The carriage hood of our measuring machine needs a side pocket over the cable chain. Design the pocket's upright wall. A flat lid will be cut to follow whatever line you choose; its top face is 81 above the hood's lower edge, in 1.5 sheet.

Take the hood's front right corner at its lower edge as zero. The hood is 328 long, of 1.5 sheet. The chain's end is fixed 249 behind the front. From there its links run straight to the rear and out of the pocket, with their outer side 49.5 to the right and between 27.5 and 49.5 up. Ahead of the chain's end the cables turn inward to the beam, so the space needed shrinks toward the front.

The wall rides with the hood and carries no load except an occasional knock. It is welded to hood and lid, then painted. Quantity: 60 a year.

Only the chain needs full width, so the wall has two straight parts. Beside the links it runs parallel to the hood, with its outer face 55 mm out and 4 mm of air to the chain. Ahead of them it tapers to the hood's front corner, as the cables turn inward there. A square box would only add empty room at the front.

The bend lies 244 mm behind the front, just ahead of the chain's end, so the links never meet the taper. Its angle is small: 55 mm over 242 mm, or about 13°.

DC01 sheet of 1.5 mm matches the hood, which makes the welds even. The blank is a plain rectangle, laser-cut and bent once. It is 79.5 mm high, so that the lid lies on top of it. At the front the middle of its edge lies 0.2 mm behind the hood's sheet, as play for welding. The edge is square to the taper, so the play runs from 0.03 mm at the outer corner to 0.37 mm at the inner one.

The model, in CadQuery:

```python
"""Wedge wall.

x runs to the right, y to the rear, z up. The hood's front right corner at its lower edge lies at (115, 6, 71).
"""

import math
import cadquery as cq

WELD_PLAY = 0.2
SKIN = 1.5
X_HOOD = dict(half=115, y=(6, 334), z=(71, 280), step=(170, 250, 152))
WEDGE_PATH = [
    (X_HOOD["half"] - SKIN / 2, X_HOOD["y"][0] + SKIN + WELD_PLAY),
    (X_HOOD["step"][0] - SKIN / 2, X_HOOD["step"][1]),
    (X_HOOD["step"][0] - SKIN / 2, X_HOOD["y"][1] - SKIN),
]

# The section of the bent sheet, from its middle line
front, bend, rear = WEDGE_PATH
lean = math.atan2(bend[0] - front[0], bend[1] - front[1])
half = SKIN / 2
across = (half * math.cos(lean), -half * math.sin(lean))
miter = half * math.tan(lean / 2)
inside = (bend[0] - half, bend[1] + miter)
outside = (bend[0] + half, bend[1] - miter)

bottom, top = X_HOOD["z"][0], X_HOOD["step"][2] - SKIN
middle = (bottom + top) / 2

result = (
    cq.Workplane("XY", origin=(0, 0, bottom))
    .polyline([
        (front[0] - across[0], front[1] - across[1]),
        (front[0] + across[0], front[1] + across[1]),
        outside,
        (rear[0] + half, rear[1]),
        (rear[0] - half, rear[1]),
        inside,
    ])
    .close()
    .extrude(top - bottom)
    .edges(cq.selectors.NearestToPointSelector((*inside, middle)))
    .fillet(SKIN)
    .edges(cq.selectors.NearestToPointSelector((*outside, middle)))
    .fillet(2 * SKIN)
)
```
